This housing closes the rear of a servo motor's frame, and holds the rear bearing, the brake and the encoder. 30,000 a year. z = 0 is its joint with the frame; z runs rearward.
- Frame: 75 mm bore, 80 mm square outline with hollowed corners, O-ring joint. Four M4 tie bolts arrive at (35.8, 21.5) and its quarter turns, and reach z 10.1.
- Brake: 68 mm across, its back at z 28, with a 31.8 mm pilot 1.4 mm long. Three M3 screws on a 61 mm circle at 0°, 120° and 240° come from the rear. Torque about 4 N m.
- Bearing: 32 × 9 mm, z 30 to 39, free to slide, with a wave washer 1.6 mm high behind it; 97 N radial.
- Encoder, on the rear face at z 39: a 38.3 mm socket 7 mm deep, three M2.5 screws (60°, 180°, 300°) and two 2.5 mm dowels (90°, 270°) on a 46.6 mm circle.
- Cover: four M3 screws at (34, −19.9) and its quarter turns.
- IP65.

Pads, ribs, a bearing boss and corner pockets in one piece call for a die casting, in A380, with turned faces where it mates.

The spigot, the brake's three pads and the bearing seat all open toward the front, so one chucking turns them true to each other. The seat is 32.02 mm, which lets the outer ring slide under the wave washer. The brake's pilot enters the mouth of the same seat and needs no register of its own. Ribs tie each pad to the boss, under a 3 mm rear wall.

On the rear face a 38 mm boss, 4 mm high, gives depth for the bearing and washer and stands inside the encoder's socket. The dowels do the locating.

The tie-bolt threads are blind. Each drilling ends about 1.5 mm short of the pocket cored from behind, so no water can follow a bolt inside. The pockets keep the corners from becoming thick lumps that would cast porous.

The part in CadQuery (millimetres):

```python
"""Brake housing."""

import math
import cadquery as cq

FLANGE = 80
LOBE, LOBE_R, RELIEF_R = 26.6, 4.5, 5  # half width of a flat, its edge radius, and the hollow behind a mounting hole, which takes a washer ISO 7089 M5
FRAME_END_Y = 84
HOUSING_END_Y = 123
HOUSING_L = HOUSING_END_Y - FRAME_END_Y
TIE_AT = (35.8, 21.5)
CHAMFER, STOCK = 0.4, 0.5  # lead-in on turned edges; machining stock on castings
DRAFT_IN = 3
BLEND = 0.6
STATOR_SEAT_D = 75
SPIGOT_L, SPIGOT_PLAY = 3.5, 0.04
GLAND_W = 1.3
GLAND_DEPTH = 0.78
REAR_BEARING, REAR_BEARING_Y = (15, 32, 9, 20.4), 114
WAVE_H = 1.6
WAVE_Y = REAR_BEARING_Y + REAR_BEARING[2]
DOWEL_FIT = 0.02
BRAKE_D = 68
BRAKE_PCD = 61
YOKE_Y = 95
YOKE_L = 17
YOKE_SCREW_ANGLE = 0
M3_CLEAR, M3_DEPTH = 3.4, 7.5
HOUSING_DRAFT, CAVITY_DRAFT, CAVITY_R, REAR_WALL = 0.8, 1.4, 35.4, 3
PAD_Z, PAD_REACH, PAD_W = YOKE_Y + YOKE_L - FRAME_END_Y, BRAKE_D / 2 + 0.3, 7  # the brake's pads, and how far out they are faced
REAR_SEAT_D, REAR_SEAT_FLOOR = REAR_BEARING[1] + 0.02, WAVE_Y + WAVE_H - FRAME_END_Y  # the rear bearing floats
BOSS_D, BOSS_H, BOSS_HOLE = 38, 4, 20
TIE_DEPTH, TIE_FLOOR = 11.5, 15.7  # the tie bolts' holes are blind: they end short of the pockets behind them
COVER_SCREW_AT = (34, -19.9)
POST_PCD = 46.6
POST_ANGLE = 60
DOWEL = (2.5, 20)
DOWEL_ANGLE = 90


def polar(radius, angle):
    return radius * math.cos(math.radians(angle)), radius * math.sin(math.radians(angle))


def circle_of(diameter, count, first=0):
    """Points evenly spaced on a pitch circle."""
    return [polar(diameter / 2, first + 360 * k / count) for k in range(count)]


def quartered(x, y):
    """A point, and its place on each of the other three flats."""
    return [(x, y), (-y, x), (-x, -y), (y, -x)]


def slope(angle):
    return math.tan(math.radians(angle))


def turned(points):
    """A round piece, revolved about z from a half section through (radius, z) points."""
    return cq.Workplane("XZ").polyline(points).close().revolve(360, (0, 0, 0), (0, 1, 0))


def placed(tool, points, z=0):
    """Copies of a solid at these points, at height z."""
    return (
        cq.Workplane("XY", origin=(0, 0, z))
        .pushPoints(points)
        .eachpoint(lambda loc: tool.moved(loc), True)
    )


def body_outline():
    """The body's section: a square with its corners hollowed for the mounting bolts."""
    half = FLANGE / 2
    points = [
        (half, -LOBE), (half, LOBE), (LOBE, LOBE), (LOBE, half), (-LOBE, half), (-LOBE, LOBE),
        (-half, LOBE), (-half, -LOBE), (-LOBE, -LOBE), (-LOBE, -half), (LOBE, -half), (LOBE, -LOBE),
    ]
    return (
        cq.Sketch()
        .polygon(points + points[:1])
        .vertices().filter(lambda v: v.Center().Length > half).fillet(LOBE_R)
        .reset()
        .vertices().filter(lambda v: v.Center().Length < half).fillet(RELIEF_R)
        .reset()
    )


def boss_outline(plane):
    """Bearing boss, three pads for the brake with their ribs, and three bosses for the encoder."""
    core, blend = BOSS_D / 2 + 0.5, 1
    rib, pad, post = 3.2 / 2, PAD_W / 2, 6.6 / 2  # half widths
    pad_near, pad_far, post_far = BRAKE_PCD / 2, BRAKE_PCD / 2 + PAD_W, POST_PCD / 2

    def root(half):
        """Where the blend at the foot of an arm leaves the core, and where it meets the arm's side."""
        x, y = math.sqrt((core + blend) ** 2 - (half + blend) ** 2), half + blend
        return (x * core / (core + blend), y * core / (core + blend)), (x, half)

    def turn(point, angle):
        x, y = point
        return polar(math.hypot(x, y), angle + math.degrees(math.atan2(y, x)))

    (rib_x, rib_y), (rib_start, _) = root(rib)
    (post_x, post_y), (post_start, _) = root(post)
    reach = math.sqrt((pad + blend) ** 2 - (rib + blend) ** 2)
    rib_end = pad_near - reach
    neck_x, neck_y = pad_near - reach * pad / (pad + blend), (rib + blend) * pad / (pad + blend)

    outline = plane.moveTo(*turn((rib_start, -rib), YOKE_SCREW_ANGLE))

    def line(point, angle):
        nonlocal outline
        outline = outline.lineTo(*turn(point, angle))

    def arc(point, angle):
        nonlocal outline
        outline = outline.tangentArcPoint(turn(point, angle), relative=False)

    for k in range(3):
        at_pad, at_post = YOKE_SCREW_ANGLE + 120 * k, POST_ANGLE + 120 * k
        # rib and pad
        line((rib_end, -rib), at_pad)
        arc((neck_x, -neck_y), at_pad)
        arc((pad_near, -pad), at_pad)
        line((pad_far, -pad), at_pad)
        arc((pad_far, pad), at_pad)
        line((pad_near, pad), at_pad)
        arc((neck_x, neck_y), at_pad)
        arc((rib_end, rib), at_pad)
        line((rib_start, rib), at_pad)
        arc((rib_x, rib_y), at_pad)
        # encoder boss
        arc((post_x, -post_y), at_post)
        arc((post_start, -post), at_post)
        line((post_far, -post), at_post)
        arc((post_far, post), at_post)
        line((post_start, post), at_post)
        arc((post_x, post_y), at_post)
        # on to the next rib
        arc((rib_x, -rib_y), at_pad + 120)
        arc((rib_start, -rib), at_pad + 120)
    return outline.close()


def inside_corners(casting):
    """The sharp hollow edges of a casting or moulding, which its tool rounds."""
    solid, corners = casting.solids().val(), []
    for edge in solid.Edges():
        sides = edge.ancestors(solid, "Face").Faces()
        middle = edge.positionAt(0.5)
        one, other = sides[0].normalAt(middle), sides[-1].normalAt(middle)
        if one.dot(other) < 0.9 and solid.isInside(middle + (one - other) * 0.02, 1e-4):
            corners.append(edge)
    return corners


def pin_cone(diameter, depth, draft):
    """A core pin that is this wide at z = 0 and narrows toward z = depth, which may be negative."""
    return cq.Solid.makeCone(
        diameter / 2, diameter / 2 - abs(depth) * slope(draft), abs(depth),
        cq.Vector(0, 0, 0), cq.Vector(0, 0, 1 if depth > 0 else -1),
    )


def tapped(size, thread, point=140):
    """A blind hole along +z that ends in the drill's point; it is at the major diameter over its thread."""
    pitch = {3: 0.5, 4: 0.7}[size]
    core, depth = size - pitch, thread + 3 * pitch
    return turned([
        (0, 0), (size / 2, 0), (size / 2, thread), (core / 2, thread),
        (core / 2, depth), (0, depth + core / 2 / slope(point / 2))])


def spigot_profile(bore, root, way):
    """A spigot for that bore from its root to its tip, with a lead-in and the O-ring's groove."""
    r, middle, tip = (bore - SPIGOT_PLAY) / 2, root + way * (SPIGOT_L - CHAMFER) / 2, root + way * SPIGOT_L
    floor, near, far = bore / 2 - GLAND_DEPTH, middle - way * GLAND_W / 2, middle + way * GLAND_W / 2
    return [(r, root), (r, near), (floor, near), (floor, far), (r, far), (r, tip - way * CHAMFER), (r - CHAMFER, tip)]


def housing_casting():
    back, tip, floor, pads = HOUSING_L + STOCK, -SPIGOT_L - STOCK, HOUSING_L - REAR_WALL, PAD_Z - STOCK
    spigot, seat, boss_end = STATOR_SEAT_D / 2 + STOCK, REAR_BEARING[1] / 2 - 0.3, HOUSING_L + BOSS_H + STOCK
    seat_floor = REAR_SEAT_FLOOR - STOCK
    centre = [(0, 0)]

    casting = (
        cq.Workplane("XY", origin=(0, 0, -STOCK))
        .placeSketch(body_outline())
        .extrude(back + STOCK, taper=HOUSING_DRAFT)
        .union(placed(pin_cone(2 * spigot, -SPIGOT_L, DRAFT_IN), centre, -STOCK))
        .union(placed(pin_cone(BOSS_D + 2 * STOCK + 0.2, BOSS_H, DRAFT_IN), centre, back))
    )

    # bearing boss, three pads for the brake with their ribs, and three bosses for the encoder
    bosses = (
        boss_outline(cq.Workplane(cq.Plane((0, 0, floor), (1, 0, 0), (0, 0, -1))))
        .extrude(floor - pads, taper=DRAFT_IN)
    )
    cavity = (
        placed(pin_cone(2 * CAVITY_R, floor - tip, CAVITY_DRAFT), centre, tip)
        .faces(">Z").edges().fillet(1.5)
        .cut(bosses)
    )
    casting = casting.cut(cavity).cut(turned([
        (0, pads), (seat, pads), (seat - 0.6, seat_floor), (BOSS_HOLE / 2 - 0.4, seat_floor),
        (BOSS_HOLE / 2 - 0.7, boss_end), (0, boss_end)]))

    # each corner is cored from the end that has no thread in it
    casting = (
        casting
        .cut(placed(pin_cone(5.6, 26.5, 1.9), quartered(TIE_AT[0], -TIE_AT[1]), -STOCK))
        .cut(placed(pin_cone(3.2, 10, 2.5), quartered(*TIE_AT), -STOCK))  # leads for the tap drill
        .cut(placed(pin_cone(6.6, TIE_FLOOR - back, 2), quartered(TIE_AT[0] - 1.2, TIE_AT[1] - 0.6), back))
        .cut(placed(pin_cone(2.52, -7, 3.6), quartered(*COVER_SCREW_AT), back))  # leads for the tap drill
    )
    return casting.newObject(inside_corners(casting)).fillet(BLEND)


seat, boss, boss_end, seat_floor = REAR_SEAT_D / 2, BOSS_D / 2, HOUSING_L + BOSS_H, REAR_SEAT_FLOOR
housing = housing_casting().intersect(turned([
    (BOSS_HOLE / 2, seat_floor), (BOSS_HOLE / 2, boss_end), (boss - CHAMFER, boss_end), (boss, boss_end - CHAMFER), (boss, HOUSING_L),
    (FLANGE, HOUSING_L), (FLANGE, 0), *spigot_profile(STATOR_SEAT_D, 0, -1), (PAD_REACH, -SPIGOT_L), (PAD_REACH, PAD_Z),
    (seat + CHAMFER, PAD_Z), (seat, PAD_Z + CHAMFER), (seat, seat_floor)]))

tie_hole = tapped(4, TIE_DEPTH).val()
cover_hole = tapped(3, M3_DEPTH).rotate((0, 0, 0), (1, 0, 0), 180).val()
housing = (
    housing
    .cut(placed(tie_hole, quartered(*TIE_AT)))
    .cut(placed(cover_hole, quartered(*COVER_SCREW_AT), HOUSING_L))
)

for points, diameter in (
    (circle_of(BRAKE_PCD, 3, YOKE_SCREW_ANGLE), M3_CLEAR),
    (circle_of(POST_PCD, 3, POST_ANGLE), 2.5),
    (circle_of(POST_PCD, 2, DOWEL_ANGLE), DOWEL[0] - DOWEL_FIT),
):
    housing = housing.cut(cq.Workplane("XY").pushPoints(points).circle(diameter / 2).extrude(boss_end))

result = housing
```
